The right side of a 1U rack drawer, which hangs it on the front post. From the drawer's centreline (x), the ear's front face (y) and the underside (z), in mm, it meets: rack holes at x 232.55, 15.875 apart, in an opening ending at x 225; an upright slide 27 x 10 at z 22 (threads y 71, 231, 391, 551, 630; driver access y 57, 343, 487); a flat slide at x 177.5 (threads y 40, 160, 290, 480); a bar 6 high, x 195 to 220 (threads x 200 at y 17, 40, 80, 300; x 213 at y 140); a 5 mm lock pin at y 15, z 29.5, and its strike's screws at y 23, z 11 and 33; a rear box to y 643 (threads x 196, y 520 and 634; cover screw x 217.5, y 470; M4 earth x 190, y 607); and a sliding post bracket 39.2 high. Hands load the flat slide with 50 N, 390 in front; 2,000 a year.

One bent sheet can be ear, web, foot and lip at once. I use 1.5 mm S355, punched, bent and powder coated. The earth stud's hole is masked from the powder, so that the stud bites bare steel. The web's outside is at x 224, 1 mm inside the rack opening. The foot runs in to x 160, under the whole flat slide. The lip is only 10.5 mm wide. Foot and lip leave 39.6 mm between them, so the 39.2 mm bracket slides with 0.2 mm above and below. Both sizes must hold over the powder coat: it puts about 0.07 mm on each face, and on sheets bent to these sizes bare it would leave only 0.06 mm.

The foot starts at y 7 and the lip at y 24, with reliefs beside the ear, so the ear's bend doesn't run into theirs. Bends have an inside radius of 2.25 mm, one and a half thicknesses.

Screws into the slides, bar and box are countersunk, because no head may stand out of the web or the foot. The strike and cover screws thread into the sheet itself, three turns of M3, since there is no room for nuts. Three 6.5 mm holes let a driver through to the slide, and the lock pin gets a 7 mm hole.

CAD program (CadQuery, mm):

```python
"""Right frame. The rack leaves no room for nuts, so the strike and cover screws thread into the sheet itself. Its three turns match a screw's strength."""

import cadquery as cq

THIN = 1
THICK = 1.5
M3 = 3
M3_CLEAR = 3.6
M3_HEAD = 5

HEIGHT, BODY, DEPTH = 43.6, 224, 643
EAR, EAR_HOLE_X, EAR_PITCH, EAR_SLOT = 241, 232.55, 15.875, (8, 6.6)
WEB, TOP, LIP, LIP_FROM = BODY - THICK, HEIGHT - THIN, 213.5, 24
FOOT, FOOT_FROM, FRAME_R = 160, 7, 1.5 * THICK
STRIKE_HOLE = 7
RAIL_Z = 22
SCREEN_FIX, ACCESS, ACCESS_D = (71, 231, 391, 551, 630), (57, 343, 487), 6.5
TRAY_RAIL_X = 177.5
TRAY_FIX = (40, 160, 290, 480)
BOND_AT, STUD_D = (190, 607), 4  # earth studs of frames
FACE = 21
HINGE_Y = 384
PIN_Y = 369
PIN_Z = 8.5
LOCK_Y = HINGE_Y - PIN_Y
LOCK_Z = FACE + PIN_Z
SLIDE_SCREWS = [(y, RAIL_Z) for y in SCREEN_FIX]
FOOT_SCREWS = [(TRAY_RAIL_X, y) for y in TRAY_FIX]
SILL_SCREWS = [(200, 17), (200, 40), (200, 80), (213, 140), (200, 300)]
STRIKE_SCREWS = [(23, RAIL_Z + dz) for dz in (-11, 11)]
BOX_SCREWS = [(196, y) for y in (520, 634)]
LIP_SCREWS = [(217.5, 470)]

bend = FRAME_R + THICK


def block(xs, ys, zs):
    return cq.Workplane("XY", origin=(xs[0], ys[0], zs[0])).box(
        xs[1] - xs[0], ys[1] - ys[0], zs[1] - zs[0], centered=False
    )


def bent(plane, corner, end):
    """Section of a sheet with one bend: its outer corner, and how far its two legs reach."""
    (x, y), (u, v) = corner, end
    i = 1 if u > x else -1
    j = 1 if v > y else -1
    return (
        plane.moveTo(u, y)
        .lineTo(x + i * bend, y)
        .tangentArcPoint((x, y + j * bend), relative=False)
        .lineTo(x, v)
        .lineTo(x + i * THICK, v)
        .lineTo(x + i * THICK, y + j * bend)
        .tangentArcPoint((x + i * bend, y + j * THICK), relative=False)
        .lineTo(u, y + j * THICK)
        .close()
    )


frame = (
    bent(cq.Workplane("XY"), (WEB, 0), (EAR, FOOT_FROM))
    .extrude(HEIGHT)
    .edges("|Y and >X")
    .fillet(2)
)
for zs in ((0, bend + 1), (TOP - bend - 1, HEIGHT)):
    frame = frame.cut(block((WEB, BODY), (bend + 0.5, FOOT_FROM), zs))  # bend reliefs

web = block((WEB, BODY), (FOOT_FROM, LIP_FROM), (bend, TOP - bend - 1))
foot = bent(
    cq.Workplane("XZ", origin=(0, FOOT_FROM, 0)), (BODY, 0), (FOOT, RAIL_Z)
).extrude(FOOT_FROM - DEPTH)
lip = bent(
    cq.Workplane("XZ", origin=(0, LIP_FROM, 0)), (BODY, TOP), (LIP, RAIL_Z)
).extrude(LIP_FROM - DEPTH)
frame = frame.union(web).union(foot).union(lip)

# EIA-310 rack 19 1U
slots = (
    cq.Workplane("XZ", origin=(EAR_HOLE_X, 0, HEIGHT / 2))
    .rarray(1, EAR_PITCH, 1, 3)
    .slot2D(*EAR_SLOT)
    .extrude(-THICK)
)
frame = frame.cut(slots)

# Web, from outside
side = cq.Workplane("YZ", origin=(BODY, 0, 0))
frame = (
    frame.copyWorkplane(side)
    .pushPoints([(y, RAIL_Z) for y in ACCESS])
    .hole(ACCESS_D, THICK)
    .copyWorkplane(side)
    .pushPoints([(LOCK_Y, LOCK_Z)])
    .hole(STRIKE_HOLE, THICK)
    .copyWorkplane(side)
    .pushPoints(SLIDE_SCREWS)
    .cskHole(M3_CLEAR, M3_HEAD, 90, THICK)
    .copyWorkplane(side)
    .pushPoints(STRIKE_SCREWS)
    .hole(M3, THICK)
)

# Foot, from below: the plane's own x runs along y
below = cq.Workplane("YX")
frame = (
    frame.copyWorkplane(below)
    .pushPoints([(y, x) for x, y in FOOT_SCREWS + SILL_SCREWS + BOX_SCREWS])
    .cskHole(M3_CLEAR, M3_HEAD, 90, THICK)
    .copyWorkplane(below)
    .pushPoints([(BOND_AT[1], BOND_AT[0])])
    .hole(STUD_D, THICK)
)

# Lip, from above
frame = (
    frame.copyWorkplane(cq.Workplane("XY", origin=(0, 0, TOP)))
    .pushPoints(LIP_SCREWS)
    .hole(M3, THICK)
)

result = frame
```
